Plastic pellets fall from a hopper into a funnel. A ring joins the two and lets the hopper be taken off for cleaning.

- Datum: the tops of the funnel's three screw posts, which lie evenly spaced on Ø60 with 2.3 mm pilot holes, 9 mm deep. The funnel's inlet there is Ø41.3.
- A rim of Ø97.5 inside stands 3 mm high round the posts.
- The hopper's foot is Ø76 outside, with a 3 mm wall. It has two 2.3 mm pilot holes, opposite each other (one of them 15° anticlockwise of a post, seen from above), 4.5 mm above its lower edge, and it flares out from 12 mm above that edge.
- 2.9 mm tapping screws fit all the holes.
- Load: a pull of 100 N, 140 mm above the datum.
- Pellets of 3 to 4 mm, at room temperature.
- 300 a year.

With radial screw seats and only 300 a year, a mould does not pay. I print the ring in PA12 powder, which needs no supports and is tough round screws.

It is a shallow cup. The 5 mm floor lies on the posts, and a 10 mm wall, bored to 76.3 mm, takes the hopper's foot and ends below its flare. Outside it is Ø94, which clears the funnel's rim.

The pull makes 14 Nm, or about 310 N on the most loaded of the three floor screws. Under its 5.5 mm head that is 21 MPa, which PA12 bears. The same force bends the floor over the 8 mm from screw to wall. On a strip some 22 mm wide, a floor of 3 mm would see about 75 MPa, where printed PA12 yields at about 48; 5 mm brings this down to 27 MPa. The floor screws are 13 mm long, so that they reach 8 mm into the posts. Two radial screws hold the hopper, with their heads let into the wall; they alone come out for cleaning.

The opening is Ø41, close to the funnel's inlet, with a 1.5 mm bevel to lead pellets in. Between it and the hopper's wall the floor is flat, so some pellets rest there until the hopper comes off.

The model, in build123d:

```python
"""Neck ring. Its underside, which lies on the brief's datum, is at z = 326."""

from collections import namedtuple
from math import cos, radians, sin
from build123d import *

LEAD = 0.5  # lead-in chamfer
CLEAR = {2.5: 2.9, 3: 3.4, 4: 4.5, 5: 5.5, 6: 6.6, 8: 8.5, 10: 11}
Ring = namedtuple("Ring", "circle count thread length")  # a circle of screws
FEED_TUBE = (42, 3)
PRINT_PLAY = 0.3
FUNNEL_TOP = 326
NECK_ANGLE = 255
NECK_D, NECK_HEIGHT, NECK_SCREWS = 94, 15, Ring(60, 3, 3, 13)
NECK_BORE, NECK_CHAMFER = FEED_TUBE[0] - 1, 1.5  # the pellets' way through the ring's floor
HOPPER_D = (76, 112)


def polar(radius, angle, z=0):
    return Vector(radius * cos(radians(angle)), radius * sin(radians(angle)), z)


def angles(count):
    """Evenly spaced, half a step off the x axis."""
    return [(k + 0.5) * 360 / count for k in range(count)]


def circle_of(ring, z):
    return [polar(ring.circle / 2, a, z) for a in angles(ring.count)]


def section(*corners):
    """Half section of a round piece. A corner is (diameter, z), or (diameter, z, chamfer)."""
    points, outline = [Vector(c[0] / 2, c[1]) for c in corners], []
    for k, corner in enumerate(corners):
        neighbours = (points[k - 1], points[(k + 1) % len(points)])
        outline += [points[k] + (n - points[k]).normalized() * corner[2] for n in neighbours] if len(corner) > 2 else [points[k]]
    with BuildSketch(Plane.XZ) as sketch:
        Polygon(*outline, align=None)
    return sketch.sketch


def drill(places, d, depth, point=None):
    """Holes down from each place. With point, the diameter of the drill whose cone ends a blind hole."""
    end = [(point, -depth), (0, -depth - 0.3 * point)] if point else [(0, -depth)]
    hole(places, section((0, 0), (d, 0), *([] if point == d else [(d, -depth)]), *end))


def hole(places, half_section):
    cutter = Solid.revolve(half_section.face(), 360, Axis.Z)
    add([cutter.moved(p if isinstance(p, Location) else Location(p)) for p in places], mode=Mode.SUBTRACT)


def facing_x(x, y, z, way=1):
    return Location((x, y, z), (0, 90 * way, 0))


HOPPER_FOOT = FUNNEL_TOP + 5  # on the ring's floor, which the screws bend
HOPPER_SCREWS = [Rot(0, 0, NECK_ANGLE + a) * facing_x(NECK_D / 2 - 1.5, 0, HOPPER_FOOT + 4.5) for a in (0, 180)]

socket, top = HOPPER_D[0] + PRINT_PLAY, FUNNEL_TOP + NECK_HEIGHT
with BuildPart() as ring:
    revolve(section((NECK_BORE, FUNNEL_TOP), (NECK_D, FUNNEL_TOP, LEAD), (NECK_D, top, 2), (socket, top, LEAD), (socket, HOPPER_FOOT), (NECK_BORE, HOPPER_FOOT, NECK_CHAMFER)))
    drill(circle_of(NECK_SCREWS, HOPPER_FOOT), CLEAR[3], HOPPER_FOOT - FUNNEL_TOP)
    drill(HOPPER_SCREWS, CLEAR[3], 8)
    drill([p * Pos(0, 0, 3) for p in HOPPER_SCREWS], 6.2, 3)

result = ring.part
```
